Design the part that holds a capsule slip ring on the axis of a prosthetic wrist, so that the hand can turn without end. All positions run from the wrist ball's centre toward the elbow. The ball is hollow, with a 28 mm bore that ends at 21 mm. A lip inside the forearm faces it at 22.5 mm and has a 26 mm opening. Between them lies an M32 × 1 female thread. A 7 mm lock ring on the ball's thread fills the space from the ball's shoulder, at 5.5 mm, to the forearm's front, at 12.5 mm. The slip ring's rotor nose, 5 mm across, starts at 42 mm, and its 12.4 mm body runs from 44 to 61.5 mm. A sleeved cable, 4.4 mm thick, comes from a stud that ends at 9.5 mm. It swings with the hand, 18° up and down, and must bend freely before it reaches the rotor. The only load is the rotor's slight drag. Ten a year.

The ball and the forearm's lip can close to a 1.5 mm gap, where the lock ring meets the ball's shoulder, and a flange clamped between them holds the part without screws. A 1.5 mm flange would only fill that gap: a print can come out 0.2 mm thin, and the flange would then be loose and could turn with the rotor. So the flange is 2 mm thick, and a thin print still has 0.3 mm to spare. The extra 0.5 mm lies toward the elbow, so the slip ring keeps its place. The ball stops on the flange about 0.5 mm sooner, and the lock ring is then tightened against the forearm, about 0.5 mm clear of the ball's shoulder. A 27.7 mm pilot centres it in the ball's 28 mm bore. The 30.2 mm flange passes through the M32 thread.

Behind the flange a tube 20.2 mm across goes through the lip's opening. Its 17 mm bore lets the 4.4 mm cable swing about 6 mm to each side. The bore then tapers to a 9 mm neck round the rotor, with a seat at 44 mm for the slip ring's body. A 12.7 mm socket grips that body over 10 mm, with 0.15 mm all round for glue.

Tube and socket have walls of 1.6 mm, enough for a part that carries only drag. Flange, tapers and socket come out of the nylon powder printer as one piece, in PA12, with no tooling.

The model, in CadQuery:

```python
"""Slip ring holder. Centred in the ball's bore, with its flange clamped between the ball and the forearm's lip. It holds the slip ring well back, and leaves the cable room to bend."""

import cadquery as cq

LEAD_IN = 0.3  # the chamfer at a bore's mouth
PRINT_FIT = 0.15  # all round what is bonded into a printed seat
BALL_INNER_R = 14
SPIGOT_D = 32
BALL_SHOULDER = 5.5
BALL_END = 21
WRIST_RING_L = 7
CUP_L = 10
SLIP_RING_D = 12.4
SLIP_RING_FROM = 42
ROTOR_L = 2
HOLDER_ROOM_D = 17
HOLDER_NECK_D = 9
HOLDER_WALL = 1.6
HOLDER_GRIP = 10
HOLDER_SPARE = 0.5  # the flange is so much thicker than its gap, so that a thin print is clamped too
ARM_FROM = BALL_SHOULDER + WRIST_RING_L


def half_section(points):
    """The (r, z) outline of a turned piece."""
    return cq.Workplane("XZ").polyline(points).close()


bore, pilot, flange, end, room = SLIP_RING_D / 2 + PRINT_FIT, BALL_INNER_R - PRINT_FIT, SPIGOT_D / 2 - 0.9, ARM_FROM + CUP_L + HOLDER_SPARE, HOLDER_ROOM_D / 2
seat, neck = SLIP_RING_FROM + ROTOR_L, HOLDER_NECK_D / 2

result = half_section([
    (room, BALL_END - 2),
    (pilot - 0.5, BALL_END - 2),
    (pilot, BALL_END - 1.5),
    (pilot, BALL_END),
    (flange, BALL_END),
    (flange, end),
    (room + HOLDER_WALL, end),
    (room + HOLDER_WALL, seat - 6),
    (bore + HOLDER_WALL, seat),
    (bore + HOLDER_WALL, seat + HOLDER_GRIP),
    (bore + LEAD_IN, seat + HOLDER_GRIP),
    (bore, seat + HOLDER_GRIP - LEAD_IN),
    (bore, seat),
    (neck, seat),
    (neck, seat - HOLDER_WALL),
    (room, seat - 8),
]).revolve(360, (0, 0, 0), (0, 1, 0))
```
